Please design the head of a combination square, 60,000 a year. It carries a 90° face (at least 90 mm long) and a 45° face (at least 55 mm), both at least 12 mm wide and true to the rule within ±0.5°, joined by a short flat. Limit: 120 g. Use: damp, dusty.

Depths are from the flat, offsets from the 90° face.

- Rule: 25.5 × 2 mm, lower edge 14.5 mm deep, pulled down with up to 490 N.
- Lock bolt, offset 19: 7.8 mm round to 16.75 deep, sinking 0.55 further with the rule out; then a 6.5 mm neck to 19.75, with flats 5.1 apart that must stop it turning; M5 tail.
- Nut, 14.5 mm across, bears at 23 deep on a 10.5 mm hub; fingers must reach it.
- Vial, offset 19: 9.5 × 40 mm, from 57.5 deep, parallel to the 90° face within 2 mm per metre, visible; an 11.25 mm cap closes it, flush at 102.
- Scriber, offset 5.5, entering at 102: split stem 7 mm long with a 5.2 mm bead, to be squeezed in 0.1 mm a side; 2 mm pin reaching 25 mm.

A solid block with faces this size would weigh over 250 g in zinc, so I die-cast the head in zinc as two fences on a 3 mm web. One window frees the nut and another shows the vial. The die parts on the mid-plane with 2° of draft.

Paint comes before machining. The fences then lose 0.5 mm of stock and the slot is sawn with them, 2.1 mm wide, so the angles come from one set-up. A 0.3 mm relief in the slot's floor leaves a pad on each side of the bolt, and the pull cannot rock the rule.

The bolt runs in an 8 mm bore, 17.3 mm deep, which gives its shoulder the 0.55 mm to sink. The keyway below is left as cast, tapering from 5.5 mm. Draft would tilt the vial, so both its seats are bored in line to 9.55 mm: 0.05 mm of play over 33.5 mm is 1.5 mm per metre. The scriber gets a reamed 5 mm socket and a 4.8 mm hole, 26 mm deep.

CAD program (build123d, mm):

```python
"""Head."""

from math import cos, radians, sin, tan
from build123d import *

RULE_T = 2
HEAD_L, HEAD_W = 102, 15
FLAT_L, MITRE_L, MITRE_ANGLE = 26.5, 66, 45
RIM, RIM_DRAFT, FOOT = 2, 8, 4.2  # the fences' wall at its edge, its inner slope, and its width where it joins the web
WEB_T, CHEEK_T, STEP_AT, CHEEK_END = 3, 5.5, 18, 19.7
EDGE_R, ROOT_R, BLEND_R = 0.7, 0.8, 0.5
DRAFT, STOCK, OVERRUN = 2, 0.5, 1
TIP_W, TIP_R = 5, 1.5
HOLLOW = [(59, -43), (44, -43.5), (33.5, -66), (33.5, -90.5), (25, -HEAD_L - OVERRUN)]  # finger hollow, and the bow round the vial
WINDOW_X, WINDOW_AT, WINDOW_END, WINDOW_RIB, WINDOW_R = 6, 20.5, 52.5, 7.3, 2
WINDOW_ARC = [(50, -34.5), (39, -42), (31, -WINDOW_END)]
OVAL_AT, OVAL_END, OVAL_W, OVAL_END_W = 60, 94.5, 22.5, 12
AXIS_X = 19  # bolt and vial lie on one axis
SLEEVE_D, SLEEVE_END = 11.5, 23
BOSS_D, BOSS_PROUD, BOSS_R, RECESS_D = 13.5, 0.5, 1, 11.5
HOUSING_X, HOUSING_D, HOUSING_AT, HOUSING_R = 5.5, 7.5, 70, 3
SLOT_DEPTH = 14.5
SLOT_W = RULE_T + 0.1
RELIEF_DEPTH, RELIEF_SPAN, SAW_D = 0.3, 6, 50  # leaves the slot's floor a pad on each side of the bolt
BORE_D, BORE_END = 8, 17.3  # for the hook
KEYWAY_D, KEYWAY_W, CORE_DRAFT = 6.9, 5.5, 1.5  # cast hole with two flats for the bolt's neck
SEAT_D, SEAT_AT = 9.55, 57.5  # takes a standard 9.5 x 40 vial and a film of glue
RECESS_L, WELL_D, WELL_L = 1.4, 7.5, 3.5  # the plug's recess, and a blind well for spare glue behind the vial
SOCKET_D, SOCKET_L, SOCKET_SINK, SCRIBER_HOLE, SCRIBER_HOLE_L, DRILL_POINT = 5, 9, 5.6, 4.8, 26, 118
FLOOR_L = FLAT_L + SLOT_DEPTH / tan(radians(MITRE_ANGLE))
LOW = (Align.CENTER, Align.CENTER, Align.MIN)


def fence_line(inset, longer=0):
    """The corners of square fence, short flat and mitre fence, set in from the working faces."""
    a, run = radians(MITRE_ANGLE), MITRE_L + longer
    tip = (FLAT_L + run * cos(a) - inset * sin(a), -run * sin(a) - inset * cos(a))
    return [(inset, -HEAD_L - OVERRUN - longer), (inset, -inset), (FLAT_L - inset * tan(a / 2), -inset), tip]


def mitre_point(inset, depth):
    """The place at that depth on a line set in from the mitre fence."""
    return FLAT_L - inset / sin(radians(MITRE_ANGLE)) + depth / tan(radians(MITRE_ANGLE)), -depth


def along_head(x, depth):
    """A plane across the head whose normal points away from the rule."""
    return Plane(origin=(x, -depth, 0), x_dir=(1, 0, 0), z_dir=(0, -1, 0))


def drill_point(d):
    return d / 2 / tan(radians(DRILL_POINT / 2))


def drilled(d, depth):
    """The room that a twist drill leaves, along +Z."""
    with BuildPart() as hole:
        with BuildSketch(Plane.XZ):
            Polygon((0, 0), (d / 2, 0), (d / 2, depth), (0, depth + drill_point(d)), align=None)
        revolve(axis=Axis.Z)
    return hole.part


def web_half():
    """The web above the parting plane, with the nut's window and the vial's oval."""
    with BuildSketch() as window:
        with BuildLine():
            Polyline(WINDOW_ARC[-1], (WINDOW_X, -WINDOW_END), (WINDOW_X, -WINDOW_AT), mitre_point(WINDOW_RIB, WINDOW_AT), WINDOW_ARC[0])
            ThreePointArc(*WINDOW_ARC)
        make_face()
        fillet(window.vertices(), WINDOW_R)
    with BuildSketch() as oval:
        with BuildLine():
            side = ThreePointArc((OVAL_END_W / 2, -OVAL_AT), (OVAL_W / 2, -(OVAL_AT + OVAL_END) / 2), (OVAL_END_W / 2, -OVAL_END))
            Line((0, -OVAL_AT), side @ 0)
            Line(side @ 1, (0, -OVAL_END))
            mirror(about=Plane.YZ)
        make_face()
    heel = fence_line(TIP_W)[-1]
    with BuildPart() as web:
        with BuildSketch() as plan:
            with BuildLine():
                edge = Polyline(*fence_line(RIM / 2), heel, HOLLOW[0])
                for point in HOLLOW[1:]:
                    edge = TangentArc(edge @ 1, point, tangent=edge % 1)
                Line(HOLLOW[-1], fence_line(RIM / 2)[0])
            make_face()
            fillet(plan.vertices().sort_by_distance(heel)[0], TIP_R)
            add(window.sketch, mode=Mode.SUBTRACT)
            with Locations((AXIS_X, 0)):
                add(oval.sketch, mode=Mode.SUBTRACT)
        extrude(amount=WEB_T / 2, dir=(0, 0, 1))
        draft(web.faces().filter_by(Plane.XY, reverse=True), Plane.XY, DRAFT)
        fillet(web.faces().sort_by(Axis.Z)[-1].edges(), EDGE_R)
    return web.part


def recess(floor, corners):
    """The room between the fences above a floor, with sloping sides and round corners."""
    with BuildPart() as room:
        with BuildSketch(Plane.XY.offset(floor)):
            Polygon(*corners, align=None)
        extrude(amount=HEAD_W / 2, dir=(0, 0, 1))
        draft(room.faces().filter_by(Plane.XY, reverse=True), Plane.XY.offset(HEAD_W / 2), -RIM_DRAFT)
        fillet(room.edges() - room.edges().group_by(Axis.Z)[-1], ROOT_R)
    return room.part


def barrel(x, d, start, end, edge=EDGE_R):
    """A round boss along the head, between two depths; its ends are coned for draft."""
    lean = d / 2 * tan(radians(DRAFT))
    with BuildPart() as boss:
        with BuildSketch() as half:
            Polygon((x, -start), (x, -end), (x + d / 2, -end + lean), (x + d / 2, -start - lean), align=None)
            fillet(half.vertices().group_by(Axis.X)[-1], edge)
        revolve(axis=Axis((x, 0, 0), (0, 1, 0)))
    return boss.part


def casting():
    """The head's outside as it is cast, with stock on the fences, the rims and the sleeve's end."""
    foot, rim = fence_line(FOOT), fence_line(RIM, 2 * FOOT)
    with BuildPart() as head:
        # Fences, the cheeks of the rule's slot between them, and the web
        with BuildSketch():
            Polygon(*fence_line(-STOCK)[::-1], foot[0], (FOOT, -CHEEK_END), mitre_point(FOOT, CHEEK_END), foot[-1], align=None)
        extrude(amount=HEAD_W / 2 + STOCK, dir=(0, 0, 1))
        draft(head.faces().filter_by(Plane.XY, reverse=True), Plane.XY, DRAFT)
        add(recess(CHEEK_T / 2, rim), mode=Mode.SUBTRACT)
        add(recess(WEB_T / 2, [rim[0], (RIM, -STEP_AT), mitre_point(RIM, STEP_AT), rim[-1]]), mode=Mode.SUBTRACT)
        add(web_half())
        mirror(about=Plane.XY)
        # Bolt sleeve, blended into the cheeks
        add(barrel(AXIS_X, SLEEVE_D, RIM / 2, SLEEVE_END + STOCK))
        fillet(head.edges(Select.NEW).filter_by(lambda e: abs(e.center().Z) > WEB_T / 2 and e.length > SLEEVE_D), BLEND_R)
        # Vial bosses and scriber housing, cut off square at the head's end
        add(barrel(AXIS_X, BOSS_D, WINDOW_END - BOSS_PROUD, OVAL_AT + BOSS_PROUD))
        add(barrel(AXIS_X, BOSS_D, OVAL_END - BOSS_PROUD, HEAD_L + BLEND_R, BOSS_R))
        add(barrel(HOUSING_X, HOUSING_D, HOUSING_AT, HEAD_L + OVERRUN + HOUSING_R, HOUSING_R))
        split(bisect_by=Plane.XZ.offset(HEAD_L), keep=Keep.BOTTOM)
        fillet(head.edges().filter_by(Axis.Y).filter_by(lambda e: 0 < e.center().X < HOUSING_X and abs(e.center().Z) < HOUSING_D / 2
                                                        and e.center().Y < -HOUSING_AT), BLEND_R)
    return head.part


def keyway():
    """The cast hole from the floor of the hook's bore out through the sleeve."""
    with BuildPart() as hole:
        with BuildSketch(along_head(AXIS_X, BORE_END)):
            Circle(KEYWAY_D / 2)
            Rectangle(KEYWAY_W, KEYWAY_D, mode=Mode.INTERSECT)
        extrude(amount=SLEEVE_END + OVERRUN - BORE_END, taper=CORE_DRAFT)
    return hole.part


def vial_pockets():
    """The cast recess for the plug, and the well behind the inner seat."""
    with BuildPart() as pockets:
        for d, mouth, depth in ((RECESS_D, HEAD_L, RECESS_L), (WELL_D, SEAT_AT, WELL_L)):
            with BuildSketch(along_head(AXIS_X, mouth)):
                Circle(d / 2)
            extrude(amount=-depth, taper=2 * CORE_DRAFT)
    return pockets.part


with BuildPart() as head:
    add(casting())
    # Working faces, rims and the nut's seat
    with BuildSketch():
        faces = fence_line(0, FOOT)
        Polygon(*faces[::-1], (faces[-1][0], faces[0][1]), align=None)
    extrude(amount=HEAD_W / 2, both=True, mode=Mode.INTERSECT)
    with Locations(along_head(AXIS_X, SLEEVE_END)):
        Cylinder(SLEEVE_D / 2, 2 * STOCK, align=LOW, mode=Mode.SUBTRACT)
    # Rule slot, relieved between its two pads
    with BuildSketch():
        with Locations((FLOOR_L / 2, 0)):
            Rectangle(2 * FLOOR_L, 2 * SLOT_DEPTH)
        with Locations((AXIS_X, SAW_D / 2 - SLOT_DEPTH - RELIEF_DEPTH)):
            SlotCenterToCenter(RELIEF_SPAN, SAW_D)
    extrude(amount=SLOT_W / 2, both=True, mode=Mode.SUBTRACT)
    # The hook's bore, from the short flat, and the keyway under it
    with Locations(along_head(AXIS_X, 0)):
        Cylinder(BORE_D / 2, BORE_END, align=LOW, mode=Mode.SUBTRACT)
    add(keyway(), mode=Mode.SUBTRACT)
    # Both vial seats, bored in line from the far end
    with Locations(along_head(AXIS_X, SEAT_AT)):
        Cylinder(SEAT_D / 2, HEAD_L, align=LOW, mode=Mode.SUBTRACT)
    add(vial_pockets(), mode=Mode.SUBTRACT)
    # Scriber hole, with a reamed socket at its mouth
    with Locations(along_head(HOUSING_X, HEAD_L).reverse()):
        add(drilled(SCRIBER_HOLE, SCRIBER_HOLE_L), mode=Mode.SUBTRACT)
    with Locations(along_head(HOUSING_X, HEAD_L)):
        CounterSinkHole(SOCKET_D / 2, SOCKET_SINK / 2, SOCKET_L, counter_sink_angle=90)

result = head.part
```
